- Shaft that carries a wheel and drives the final gear of a servo. 77 rpm, 11.9 N·m at stall; greased.
- Datum: its axis, z = 0 at the housing joint.
- Runs in two bushes, 8 mm bore and 8 mm long: one from z = −13.5 downwards, one from 18.5 upwards. The upper one is lowered over the shaft.
- Final gear: 42 teeth, module 0.9, shift −0.4, centre distance 24.3 mm, from z = −13 to 4. It delivers 39 N·m at stall.
- Carried wheel, z = 4.5 to 13.5: its lower mouth is a 12.0 mm bore, 3.2 deep. Above that the bore has 12 internal teeth of module 0.9 form, between 10 and 11.4 mm diameter.
- Another wheel, Ø27.6, turns 18.9 mm away from z = 14 to 18.
- 600 a year.

The centre distance asks for 2 × 24.3 / 0.9 − 42 = 12 teeth. Shifted by +0.4 they avoid undercut. They carry 39 / 0.0189 = 2,063 N at stall, so the shaft is 16MnCr5: turned, hobbed, case-hardened, and ground on its journals and the wheel's step.

One hobbing pass cuts the teeth from z = −13 to 13.5. Up to 4.5 they are full, 13.14 mm across. Next, a step ground to 12.015 mm over 3 mm centres the wheel with a 0.015 mm press. Above it the same teeth, turned down to 11.2 mm, drive the wheel at about 55 MPa if all twelve share. No key is needed.

Beyond the wheel the shaft drops to 9.2 mm. That is under the tooth roots, so the hob runs out, and it clears the neighbouring wheel by 0.5 mm. At 11.2 mm it would strike it. The journals are 7.97 mm and slide into their bushes by hand.

CAD program (CadQuery, mm):

```python
"""Third pinion."""

import math
import cadquery as cq

LEAD_IN = 0.3
ROOF = 18.5
SUMP = -13.5
SHIFT, BACKLASH, PRESSURE_ANGLE = 0.4, 0.04, 20
TOPPING = 0.1  # modules off the pinions' tips, which leaves a land of 0.4 module or more for the case
BUSH_BORE = 8
BUSH_L = 8
BUSH_PLAY = 0.03
GAP = 0.5
END_FLOAT = 0.15
SHOULDER = ROOF - END_FLOAT

MODULE, TEETH = 0.9, 12
SPLINE_D, WHEEL_Z0, WHEEL_Z1 = 11.2, 4.5, 13.5
PILOT_D, PILOT_L = 12, 3  # diameter and length
PILOT_GRIP = 0.015
GEAR_Z0 = SUMP + GAP
THIRD_COLLAR_D = 9.2  # under the teeth's roots, so that the hob runs out

journal = (BUSH_BORE - BUSH_PLAY) / 2
collar = THIRD_COLLAR_D / 2
spline = SPLINE_D / 2
pilot = (PILOT_D + PILOT_GRIP) / 2
root = MODULE * (TEETH - 2.5 + 2 * SHIFT) / 2
tip = MODULE * (TEETH + 2 + 2 * SHIFT - 2 * TOPPING) / 2
bottom, top = SUMP - BUSH_L + GAP, ROOF + BUSH_L - GAP


def polar(radius, angle):
    return radius * math.cos(math.radians(angle)), radius * math.sin(math.radians(angle))


def involute(angle):
    return math.tan(angle) - angle


def tooth_gaps(z0, z1):
    """The gaps between involute teeth, the first tooth on +x."""
    alpha = math.radians(PRESSURE_ANGLE)
    base = MODULE * TEETH / 2 * math.cos(alpha)
    at_base = (math.pi / 2 + 2 * SHIFT * math.tan(alpha) - BACKLASH / MODULE) / TEETH + involute(alpha)

    def half(r):
        return math.degrees(at_base - involute(math.acos(min(base / r, 1))))

    radii = [base + (tip - base) * f for f in (0, 0.15, 0.4, 0.7, 1)]
    gaps = cq.Workplane("XY", origin=(0, 0, z0)).circle(tip + MODULE).moveTo(*polar(root, -half(base)))
    for k in range(TEETH):
        a = 360 * k / TEETH
        gaps = (
            gaps.lineTo(*polar(base, a - half(base)))
            .spline([polar(r, a - half(r)) for r in radii[1:]], includeCurrent=True)
            .threePointArc(polar(tip, a), polar(tip, a + half(tip)))
            .spline([polar(r, a + half(r)) for r in radii[-2::-1]], includeCurrent=True)
            .lineTo(*polar(root, a + half(base)))
            .threePointArc(polar(root, a + 180 / TEETH), polar(root, a + 360 / TEETH - half(base)))
        )
    return gaps.close().extrude(z1 - z0)


shaft = (
    cq.Workplane("XZ")
    .polyline([
        (0, bottom),
        (journal - LEAD_IN, bottom),
        (journal, bottom + LEAD_IN),
        (journal, SUMP),
        (collar, SUMP),
        (collar, GEAR_Z0),
        (tip, GEAR_Z0),
        (tip, WHEEL_Z0),
        (pilot, WHEEL_Z0),
        (pilot, WHEEL_Z0 + PILOT_L - (pilot - spline)),  # lead from the spline up onto the step
        (spline, WHEEL_Z0 + PILOT_L),
        (spline, WHEEL_Z1 - LEAD_IN),
        (spline - LEAD_IN, WHEEL_Z1),
        (collar, WHEEL_Z1),
        (collar, SHOULDER),
        (journal, SHOULDER),
        (journal, top - LEAD_IN),
        (journal - LEAD_IN, top),
        (0, top),
    ])
    .close()
    .revolve(360, (0, 0, 0), (0, 1, 0))
)

result = shaft.cut(tooth_gaps(GEAR_Z0, WHEEL_Z1))
```
